Fifty wheels a year are needed for a rubber-tracked vehicle, ten on each. Eight run on the ground and two guide the track at the front.

Measure from the wheel's centre plane and axis. The track is 120 mm wide, and its inner face runs at 91.5 mm radius. Along its middle it has driving lugs, 24 mm wide and 12 mm high, which point inward. The wheel must keep the track from wandering off.

It turns on a sealed bearing, 25 x 52 x 20.6 mm, centred on the plane. The fixed axle comes from the hull side. It is 45 mm thick up to 40 mm from the plane, and 32 mm thick from 25 mm inward. The hull wall is 65 mm away. The nearest wheel can come to 186 mm, centre to centre.

Worst load: 5 kN radially at a front wheel, when the machine reverses at full torque. Mud, grit and water are normal.

The track fixes the diameter at 183 mm, so what is left to choose is how to carry it lightly. I turn the wheel from 6061-T6 and anodise it. At 50 a year a casting would need patterns and would still have to be machined.

The tread is 80 mm wide, with a groove in the middle that is 30 mm wide and 14 mm deep. The lugs have 3 mm of play at each side and 2 mm below, and the groove's walls guide the track.

Both sides are dished to a 30 mm web, and beside the groove the rim is bored to 9 mm thick. The inner dish also makes room for the axle, which thickens there. Six 30 mm holes lighten the web.

The bearing is pressed into a 51.98 mm seat, between a 3 mm lip and a circlip. At 5 kN the seat bears 5,000 / (52 × 20.6) = 4.7 MPa. Seat and groove are cut in one chucking, so the track runs true to the bearing.

CAD program (FreeCAD, mm):

```python
"""Wheel."""

import math

import FreeCAD as App
import Part
from FreeCAD import Vector

LEAD_IN = 0.5
CLIP_GROOVE_D = 55
CLIP_GROOVE_W = 2.15
WHEEL_R = 91.5  # the track's hinges, half a belt further out, lie on the sprocket's pitch circle
WHEEL_W, WHEEL_GROOVE, WHEEL_DISH_D, WHEEL_WEB, WHEEL_HOLES = 80, (30, 14), 140, 30, (6, 51, 30)
WHEEL_RIM_T, WHEEL_RIM_FROM = 9, 21  # beside the lugs' groove the tread is bored thin
WHEEL_BEARING, WHEEL_SEAT_D = (25, 52, 20.6), 51.98  # 3205 in a 52 N7 seat


def half_section(*points):
    """A face to revolve about z, from (radius, z) points."""
    corners = [Vector(r, 0, z) for r, z in points]
    return Part.Face(Part.makePolygon(corners + corners[:1]))


BEARING_HALF = WHEEL_BEARING[2] / 2


def wheel_section():
    half, dish, web, seat, (groove_w, groove_depth) = WHEEL_W / 2, WHEEL_DISH_D / 2, WHEEL_WEB / 2, WHEEL_SEAT_D / 2, WHEEL_GROOVE
    hollow = lambda s: [(dish, s * web), (dish, s * WHEEL_RIM_FROM), (WHEEL_R - WHEEL_RIM_T, s * WHEEL_RIM_FROM), (WHEEL_R - WHEEL_RIM_T, s * half)]
    tread = lambda s: [*hollow(s), (WHEEL_R - 2, s * half), (WHEEL_R, s * (half - 2)), (WHEEL_R, s * groove_w / 2), (WHEEL_R - groove_depth, s * groove_w / 2)]
    clip = [(seat, BEARING_HALF + CLIP_GROOVE_W), (CLIP_GROOVE_D / 2, BEARING_HALF + CLIP_GROOVE_W), (CLIP_GROOVE_D / 2, BEARING_HALF), (seat, BEARING_HALF)]
    return half_section((seat - 3, -web), *tread(-1), *tread(1)[::-1], (seat + LEAD_IN, web), (seat, web - LEAD_IN), *clip, (seat, -BEARING_HALF), (seat - 3, -BEARING_HALF))


count, radius, d = WHEEL_HOLES
wheel = wheel_section().revolve(Vector(0, 0, 0), Vector(0, 0, 1), 360)
holes = []
for i in range(count):
    angle = 2 * math.pi * i / count
    base = Vector(radius * math.cos(angle), radius * math.sin(angle), -WHEEL_W / 2)
    holes.append(Part.makeCylinder(d / 2, WHEEL_W, base))

result = wheel.cut(holes)
Part.show(result)
```
